At the end of each drone arm, a clamp on the tube carries the motor. A cover from below has to keep spray, mud and twigs off it and leave the air a way in.

Datum: the tube's axis under the motor's centre; x outboard, z up.

- The motor's bell, 148 across, spins above z 50.
- The clamp spans x -102 to 36 and 104 across. Its feet end at z -32, with M4 threads at y ±12 and x -80, -27.5 and 31.5. A plate or bracket is screwed on under the last four, outside the cover.
- The tube, 50 across, leaves inboard.
- A speed controller stands on the clamp's inboard end. Up to z 47 it keeps within x -116 to -77 and 84 across; above that its case, 62 across, reaches x -126. Its terminals, 44 across, hang down to z 38 inboard of x -128.
- An 8 mm hose and a lead may come out on either side near x 2, y ±40.
- A lamp, 18 across, shines down at x 53.
- It must come off without disturbing the motor.
- 2,000 a year.

The cover is a tub open at the top, so it drops off once its screws, the plate or bracket under it and any hose and leads to or through it are out. At 2,000 a year a mould pays. Glass-filled nylon with a 2 mm wall is stiff enough for stones and takes the motor's warmth.

Its rim ends at z 46, 4 mm under the spinning bell and 1 mm under the speed controller's case. A round skirt of 144 mm follows the bell, and a narrower box runs inboard round the clamp. The floor's inner face rests on the clamp's feet at z -32, so the screws squeeze solid plastic and do not bend it.

The tube's notch is open to the rim and 52 mm wide, which lets the cover rise past the tube. Two notches in the skirt admit cooling air. Two openings of 26 by 24 mm let hose and lead out on either side, so one mould serves every arm.

The walls lean by about 1.5° or more for the draw. Two slanted ribs on each flank need a slide there. The valleys are rounded at 1.5 mm.

CAD program (build123d, mm):

```python
"""Pod cover."""

import functools
import math
from build123d import *

CLEAR = {3: 3.4, 4: 4.5, 5: 5.5, 6: 6.6, 8: 9, 10: 11}
PZ = (0, 0, 1)
BOTH = (1, -1)


def sin(angle):
    return math.sin(math.radians(angle))


def cos(angle):
    return math.cos(math.radians(angle))


def corners(x, y):
    return [(a * x, b * y) for a in BOTH for b in BOTH]


def brick(x0, x1, y0, y1, z0, z1):
    return Solid.make_box(abs(x1 - x0), abs(y1 - y0), abs(z1 - z0), Plane((min(x0, x1), min(y0, y1), min(z0, z1))))


def rod(at, along, d, length, end_d=None):
    plane = Plane(origin=at, z_dir=along)
    return Solid.make_cone(d / 2, end_d / 2, length, plane) if end_d not in (None, d) else Solid.make_cylinder(d / 2, length, plane)


def turned(profile):
    """A solid of revolution about z from the corners (radius, z) of its half section."""
    with BuildPart() as part:
        with BuildSketch(Plane.XZ) as half:
            add(outline(profile))
        revolve(half.sketch, Axis.Z)
    return part.part


def outline(points):
    """A face from (x, y) corners; a third number rounds that corner."""
    flat = [p[:2] for p in points]
    area = sum(a[0] * b[1] - b[0] * a[1] for a, b in zip(flat, flat[1:] + flat[:1]))
    with BuildSketch() as sketch:
        Polygon(*(flat if area > 0 else flat[::-1]), align=None)
        for x, y, radius in (p for p in points if len(p) > 2):
            fillet(sketch.vertices().sort_by_distance((x, y, 0))[0], radius)
    return sketch.sketch


def faceted(facets, inset=0, edge=0, twin=True):
    """A convex body behind facets (x, y, z, azimuth, elevation of the normal), each mirrored in y, with rounded edges."""
    body = brick(-1000, 1000, -1000, 1000, -1000, 1200)
    for x, y, z, azimuth, elevation in facets:
        for side in BOTH if twin and abs(sin(azimuth) * cos(elevation)) > 0.001 else (1,):
            normal = Vector(cos(azimuth) * cos(elevation), side * sin(azimuth) * cos(elevation), sin(elevation))
            plane = Plane(origin=Vector(x, side * y, z) - normal * (inset + edge), z_dir=normal)
            body = body.cut(plane * brick(-3000, 3000, -3000, 3000, 0, 3000))
    body = body.solid()
    return body.offset_3d(None, edge, kind=Kind.ARC) if edge else body


def prism(face, z0, z1, plane=Plane.XY):
    return Solid.extrude(plane.offset(z0) * face.faces()[0], plane.z_dir * (z1 - z0))


def rounded_box(x, y, radius, z0, z1):
    return prism(outline([(x / 2, y / 2, radius), (-x / 2, y / 2, radius), (-x / 2, -y / 2, radius), (x / 2, -y / 2, radius)]), z0, z1)


def pair(shape):
    return [shape, shape.mirror(Plane.XZ)]


POD_FLOOR = -34
POD_WALL = 2
STEM_X = (2, -234)
BRACKET_SCREWS, COVER_SCREWS = corners(29.5, 12), [(-80, 12 * side) for side in BOTH]
POD_TOP, POD_D, POD_RIBS, POD_NOTCH, POD_VENT_Z, POD_BLEND = 46, 144, (-101, -81), 42, 32, 1.5
NOSE_FLOOR, POD_END, RIB_Z, RIB_W, RIB_SLANT = POD_FLOOR - 3, -126, (-8, 22), 11, 14
POD_BOX = [(0, 0, POD_TOP + 20, 0, 90), (0, 0, POD_FLOOR, 0, -90), (0, 56, 30, 90, -1.5), (0, 55, -12, 90, -48), (POD_END + 6, 0, 20, 180, -2), (POD_END + 6, 0, -18, 180, -42),
           (POD_END + 6, 50, 20, 135, -2), (60, 0, 10, 0, -2), (22, 55.5, 10, 48, -6), (22, 48, -20, 55, -45)]
POD_NOSE = [(0, 0, POD_TOP + 19, 0, 90), (0, 0, NOSE_FLOOR, 0, -90), (78, 0, 10, 0, -2), (78, 0, 4, 0, -18), (69, 0, -27, 0, -66), (60, 25, 10, 90, -2), (60, 24, -20, 90, -25),
            (77, 19, 20, 45, -4), (40, 0, NOSE_FLOOR, 180, -10)]  # it runs up to the rim, so that the core draws
POD_COLLAR = [(0, 0, POD_TOP + 17, 0, 90), (0, 0, POD_FLOOR - 2, 0, -90), (0, 58, 30, 90, -1.5), (0, 57, -13, 90, -48), (POD_END, 0, 20, 180, -2), (POD_END + 1, 0, -22, 180, -42),
              (POD_END, 50, 20, 135, -2), (-108, 0, -12, 0, -2)]
POD_CHEEK = [(0, 0, POD_TOP + 18, 0, 90), (0, 0, -20, 0, -90), (-20, 74, 30, 90, -1.5), (-20, 73, 12, 90, -55), (-40, 74, 30, 140, -2), (-4, 74, 30, 40, -2)]
BEACON_AT, BEACON_D = (53, 0), 18


@functools.cache
def pod_body(inset):
    """The cover's outside, with every valley rounded, or its room."""
    r = POD_D / 2 - inset
    skirt = turned([(0, 4 + inset), (r - 20 + 0.4 * inset, 4 + inset), (r - 0.5, 26 + 0.4 * inset, 4 - inset), (r + 0.4, POD_TOP + 16), (0, POD_TOP + 16)])
    with BuildPart() as body:
        add(faceted(POD_BOX, inset, 4 - inset))
        for bulge in (*(faceted(facets, inset, 4 - inset) for facets in (POD_COLLAR, POD_CHEEK, POD_NOSE)), skirt):
            add(bulge)
            if not inset:
                fillet(body.edges(Select.NEW), POD_BLEND)
    return body.part


def pod_openings():
    """What the cavity's steel forms, all along z."""
    spots = [*((STEM_X[0] + x, y) for x, y in BRACKET_SCREWS), *COVER_SCREWS]
    return [*(rod((x, y, POD_FLOOR - 1), PZ, CLEAR[4], 1 + POD_WALL) for x, y in spots), rod((*BEACON_AT, NOSE_FLOOR - 1), PZ, BEACON_D, 22),
            *(Pos(STEM_X[0], side * 40, 0) * rounded_box(26, 24, 6, POD_FLOOR - 1, -10) for side in BOTH)]


def pod_notches():
    """For the tube, and two for the cooling air; all open toward the rim."""
    vent = prism(outline([(-6, POD_VENT_Z, 4), (6, POD_VENT_Z, 4), (7.5, 60), (-7.5, 60)]), 60, 80, Plane.YZ)
    return [prism(outline([(-26, -26, 25), (26, -26, 25), (27, 60), (-27, 60)]), -140, -110, Plane.YZ), *(Rot(0, 0, side * POD_NOTCH) * vent for side in BOTH)]


with BuildPart() as part:
    add(pod_body(0))
    for x in POD_RIBS:
        rib = outline([(x + RIB_SLANT, RIB_Z[0]), (x + RIB_SLANT + RIB_W, RIB_Z[0]), (x + RIB_W, RIB_Z[1]), (x, RIB_Z[1])])
        add(pair(prism(rib, -58, -54.5, Plane.XZ)))
        fillet(part.edges(Select.NEW), POD_WALL / 2)
    add(pod_body(POD_WALL), mode=Mode.SUBTRACT)
    split(bisect_by=Plane.XY.offset(POD_TOP), keep=Keep.BOTTOM)
    add([*pod_notches(), *pod_openings()], mode=Mode.SUBTRACT)

result = part.part
```
